- Grips smooth indoor floors for a 92 g solar toy with very little drive force.
- Datum: inner edge of the hub's tyre seat, on the axle line; z outward. The axle is 20 mm above ground.
- The hub's seat is 25.2 mm in diameter from z = 0 to 12.2. A 27.8 mm flange follows, to z = 13.4. Just inside z = 0 is a barb of 26 mm diameter.
- Two opposite keys on the seat, against the flange, are 3 mm wide, 0.8 mm high and 1.2 mm long.
- The chassis floor comes within 1.4 mm of z = 0, so nothing may project inward. Outward, 20 mm is free.
- A child fits it by hand without glue.
- Loads: 4.6 mN m drive torque, and 14 N down when someone leans on the toy.
- Needed: 40,000 a year.

Natural rubber gives grip and can stretch over the hub's barb. A solid ring 14 mm wide would be heavy, so the tyre is hollow, with a carcass about 1 mm thick and a bead at each side.

The beads are 24.6 mm inside, 0.6 mm under their seat, which is a stretch of 2.4%. Notches in the outer bead take the hub's keys. The drive then doesn't rely on friction: 4.6 N mm at 12.6 mm radius is 0.4 N.

The hollow is wider than its opening, so a fixed core would trap the part. It is compression moulded between two tread halves round a loose core, then stretched off. The bead must pass from 12.3 to 18.4 mm radius, about 50%.

The outside is 40 mm across. The tread has 22 outer blocks, a ribbed middle and a nearly smooth inner half. Squash under 14 N needs a test.

The part in CadQuery (millimetres):

```python
"""Tyre."""

import cadquery as cq

EASE = 0.1  # gap round the hub's flange, and how far the key notches are cut past the bead's outer face
LEAD_IN = 0.3
TYRE_D = 40
TYRE_W = 14
BLOCKS, BLOCK_W, TREAD_DEPTH = 22, 2.9, 0.6
SHOULDER_R, SHOULDER_L = 17, 3.2  # the grooves fall to this radius between the outer blocks
RIB_W, RIB_L = 1.2, 2.6
INNER_TREAD = 0.2  # the inner half of the tread is nearly smooth
BEAD_R, TYRE_WALL = 15.4, 1
RIM_D = 25.2  # seat of the tyre's two beads
STRETCH = 0.6  # the beads are moulded this much under their seat
KEYS, KEY_W, KEY_H, KEY_L = 2, 3, 0.8, 1.2  # they drive the outer bead
FLANGE_D, FLANGE_T = 27.8, 1.2
HUB_W = 13.4


def turned(*profile):
    """Revolves a profile of (radius, z) points."""
    return cq.Workplane("XZ").polyline(profile).close().revolve(360, (0, 0, 0), (0, 1, 0))


def keys():
    return (
        cq.Workplane("XY", origin=(0, 0, HUB_W - FLANGE_T - KEY_L))
        .polarArray(RIM_D / 2, 90, 360, KEYS)
        .rect(2 * KEY_H, KEY_W)
        .extrude(KEY_L + EASE)
    )


def tyre_room():
    """Profile of the hollow between the tyre's beads."""
    inside, flange = TYRE_D / 2 - TREAD_DEPTH - TYRE_WALL, HUB_W - FLANGE_T
    return [(0, TYRE_WALL), (inside - 0.6, TYRE_WALL), (inside, TYRE_WALL + 0.6), (inside, TYRE_W - SHOULDER_L - 0.5), (BEAD_R + 0.5, flange), (BEAD_R - 0.8, flange - TYRE_WALL), (0, flange - TYRE_WALL)]


crown, tread, middle = TYRE_D / 2, TYRE_D / 2 - TREAD_DEPTH, TYRE_W / 2
seat, flange, lip = (RIM_D - STRETCH) / 2, HUB_W - FLANGE_T, FLANGE_D / 2 + EASE

tyre = cq.Workplane("XY")
for z, height, count, width, turn in ((middle, middle, BLOCKS, BLOCK_W, 0), (0, middle, BLOCKS, BLOCK_W, 180 / BLOCKS), (middle - RIB_L / 2, RIB_L, 2 * BLOCKS, RIB_W, 0)):
    # outer blocks, staggered inner blocks, and the ribs between
    tyre = tyre.union(
        cq.Workplane("XY", origin=(0, 0, z))
        .polarArray(crown - 1.5, turn, 360, count)
        .rect(4, width)
        .extrude(height)
    )
tyre = tyre.intersect(
    turned((0, 0.6), (tread - 0.4, 0.6), (tread + INNER_TREAD / 2, 1.2), (tread + INNER_TREAD, middle - RIB_L / 2), (crown, middle - RIB_L / 2), (crown, TYRE_W - 1.5), (crown - 0.5, TYRE_W - 0.7),
           (BEAD_R + 1, TYRE_W - 0.4), (0, TYRE_W - 0.4))
)
carcass = turned((seat, 0), (tread - 0.6, 0), (tread, 1), (tread, TYRE_W - SHOULDER_L), (SHOULDER_R, TYRE_W - 1.2), (BEAD_R + 1, TYRE_W - 0.3), (BEAD_R, TYRE_W),
                 (lip + 0.6, TYRE_W - 0.2), (lip, HUB_W - LEAD_IN), (lip, flange), (seat, flange))
tyre = tyre.union(carcass).cut(turned(*tyre_room())).cut(keys())

result = tyre
```
